This block lets a sprung drive wheel slide up and down on a fixed vertical post. Two blocks, one before and one behind the wheel, join the wheel unit's two side plates. Take the post's axis at the block's mid-height as datum.

The post is 11.8 mm thick. Flanged bronze bushes run on it: 12 mm bore, 18 mm outside, 12 mm long including a 3 mm flange, one at each end. The plates stand 50 mm apart, 25 mm on either side of the axis, and are 50 mm high there. Both have holes for M6 screws at 10 mm above and below the datum. The motor-side plate has 4 mm dowel holes 19 mm above and below; the other plate has one at the datum. The tyre passes 25.5 mm from the axis.

The motor-side plate must stay square to the bushes' bore within 0.1 degree. On the post, the bushes' 0.2 mm of play lets block and plate lean another 0.2 degree; this is intended, so that the unit still slides when the chassis flexes and the posts lean a little. Each block takes 160 N upward and 5.6 N m of tilt, over 8 mm of travel each way. We build 480 a year, for dry indoor use.

Squareness between the bore and the dowels decides the process: the block is milled and reamed from 6061-T6 bar.

It measures 50 x 30 x 50 mm. The 50 mm width fills the space between the plates, and the 30 mm depth leaves 10.5 mm to the tyre. The 50 mm height sets the bushes' middles 44 mm apart, so the tilt loads each with 5.6 / 0.044 = 127 N, under 1 MPa on its bore.

The bushes press into one 18 mm bore, cut right through so that both lie in line. The M6 holes also run right through from plate to plate. Each side has 16 mm of metal before the bore, enough for the screw's thread.

The dowel holes are reamed to 3.98 mm, 7.5 mm deep, for a press fit. A 3.8 mm drill goes on to 10 mm, which leaves 6 mm to the bore. With the motor side's pair 38 mm apart, 0.03 mm of play in the plate turns the block by less than 0.05 degree.

The part in CadQuery (millimetres):

```python
"""Guide block."""

import cadquery as cq

SIDES = (1, -1)
BLOCK_L = 50
BLOCK_W = 30
BLOCK_H = 50
BLOCK_SCREWS = 20
DOWEL_Z = 19
DOWEL_DRILL = 3.8
DOWEL_SUNK = 7.5
DOWEL_DRILLED = 10
DOWEL_PRESS = 3.98
BLOCK_DOWELS = {-1: (DOWEL_Z, -DOWEL_Z), 1: (0,)}  # heights on the motor side's face (-x) and on the other plate's face (+x)

SINTERED_BUSH_FLANGED_OD = 18  # outside diameter

block = (
    cq.Workplane("XY")
    .box(BLOCK_L, BLOCK_W, BLOCK_H)
    .faces(">Z")
    .workplane()
    .hole(SINTERED_BUSH_FLANGED_OD)
    .edges("%CIRCLE")
    .chamfer(0.5)
)

screws = (
    cq.Workplane("YZ")
    .pushPoints([(0, side * BLOCK_SCREWS / 2) for side in SIDES])
    .circle(3)
    .extrude(BLOCK_L, both=True)
)
block = block.cut(screws)

for face, heights in BLOCK_DOWELS.items():
    dowels = cq.Workplane("YZ", origin=(face * BLOCK_L / 2, 0, 0)).pushPoints([(0, z) for z in heights])
    block = block.cut(dowels.circle(DOWEL_PRESS / 2).extrude(-face * DOWEL_SUNK, combine=False))
    block = block.cut(dowels.circle(DOWEL_DRILL / 2).extrude(-face * DOWEL_DRILLED, combine=False))

result = block
```
